A belt drive in a figure's hip needs its tension set by a roller that presses on the belt's back. Design the piece that carries this roller and can be shifted 1 mm each way, then locked.

It lies in a groove 16.3 mm wide. Take the axis of an M4 thread in the groove's floor as datum. The roller's axis is 19 mm along the groove from there, and its lower face is 8 mm above the floor. The roller has a 6 mm bore, is 12 mm long and is clamped endwise. From the other side, an M4 jack screw pushes along the groove, 4 mm above the floor, with its tip 7 mm from the datum.

The belt presses on the roller with up to 150 N, mostly toward the jack screw. Two are needed a year.

The belt pushes the roller back against the jack screw, so this can be a plain block: the screw sets and keeps the tension, and the M4 clamp only holds the block down.

I saw it from 16 x 8 mm aluminium bar, 35 mm long. The bar's width leaves 0.3 mm in the groove, and its thickness brings the roller to its height. That leaves two holes to drill. One is tapped M6 right through, so the roller's bolt has 8 mm of thread. In nylon that thread would creep under a steady side load and the roller would tilt.

The other hole is 7 mm for the M4 clamp screw, which gives 1.5 mm of travel each way without milling a slot. A wide washer covers it.

The model, in build123d:

```python
"""Idler slider. Slides in a groove of the hip: a jack screw sets the belt's tension and keeps it, and a screw clamps it down.

The datum, the axis of the clamp screw's M4 thread, is at x = 65, y = -38. The groove runs along y, with its floor at z = 41; the roller lies toward +y."""

from build123d import *

CENTRE = [(0, 0)]
IDLER_AT = (65, -19)
IDLER_Z = (49, 61)
SLIDER_WIDTH, SLIDER_Y, SLIDER_Z, SLIDER_CLAMP, SLIDER_HOLE = 16, (-45, -10), (41, IDLER_Z[0]), [(IDLER_AT[0], -38)], 7


def outline(points, radius=0):
    with BuildSketch() as sketch:
        Polygon(*points, align=None)
        if radius:
            fillet(sketch.vertices(), radius)
    return sketch.sketch


def oblong(x0, x1, y0, y1, radius=0):
    return outline([(x0, y0), (x1, y0), (x1, y1), (x0, y1)], radius)


def slab(sketch, z0, z1, on=Plane.XY, mode=Mode.ADD):
    extrude(on.offset(z0) * sketch, z1 - z0, dir=on.z_dir, mode=mode)


def disc(d, z0, z1, at=CENTRE, on=Plane.XY, mode=Mode.ADD):
    with Locations(*[on.location * Pos(x, y, (z0 + z1) / 2) for x, y in at]):
        Cylinder(d / 2, abs(z1 - z0), mode=mode)


def holes(d, z0, z1, at=CENTRE, on=Plane.XY):
    disc(d, z0, z1, at, on, Mode.SUBTRACT)


x = IDLER_AT[0]
with BuildPart() as slider:
    slab(oblong(x - SLIDER_WIDTH / 2, x + SLIDER_WIDTH / 2, *SLIDER_Y), *SLIDER_Z)
    holes(6, *SLIDER_Z, [IDLER_AT])
    holes(SLIDER_HOLE, *SLIDER_Z, SLIDER_CLAMP)

result = slider.part
```
